An ion trap's end electrodes are clamped by earthed 3 mm studs and must not touch them. One bushing sits on each stud under the stack and one above it; a single part should serve both places.

Datum: floor of the electrode's seat, z = 0.
- Electrode: seat 6.5 mm wide and 4 mm deep, with a 4.8 mm hole on through.
- Outer end at z = 6: below the stack it stands on a flat flange, above the stack it carries a spring 6.4 mm outside and 4.4 mm inside.
- Above the stack, a nut's 4.2 mm shank also comes down round the stud to z = 4.4.
- Clamp force 25 N on each.
- A few volts between electrode and stud, in vacuum, up to 250 °C.
- The electrode is lowered onto three bushings at once.
- 1,800 a year.

Only compression acts here, which suits alumina, and it insulates at 250 °C. The shape is a plain stepped tube that can be pressed, fired and ground.

It is 6.3 mm across and 6 mm long, so it has 0.1 mm of play all round in the seat and stands 2 mm out of it. The bore is 3.2 mm. At the outer end it widens to 4.4 mm for 3 mm, which takes in the nut's shank with 1.4 mm to spare below it. Under the stack this wide end simply stands on the flange, so one part does for both.

The other end has a 0.4 mm chamfer to find its seat. That leaves a bearing ring from 4.8 to 5.5 mm, and 25 N on its 5.7 mm² is 4.4 MPa, little for alumina.

The part in FreeCAD (millimetres):

```python
"""Bushing. The chamfered end, on z = 0, goes into the electrode's seat."""

import FreeCAD as App
import Part
from FreeCAD import Vector

EDGE = 0.4  # chamfer on the end that goes into the seat
BUSH_D = 6.3
BUSH_BORE = 3.2
BUSH_H = 6
BUSH_MOUTH_D, BUSH_MOUTH_DEPTH = 4.4, 3  # clears the nut's shank

bushing = Part.makeCylinder(BUSH_D / 2, BUSH_H)
bottom_edges = [e for e in bushing.Edges if abs(e.CenterOfMass.z) < 0.01]
bushing = bushing.makeChamfer(EDGE, bottom_edges)

bore = Part.makeCylinder(BUSH_BORE / 2, BUSH_H)
mouth = Part.makeCylinder(
    BUSH_MOUTH_D / 2, BUSH_MOUTH_DEPTH, Vector(0, 0, BUSH_H - BUSH_MOUTH_DEPTH)
)
bushing = bushing.cut(bore).cut(mouth)

result = bushing
Part.show(result)
```
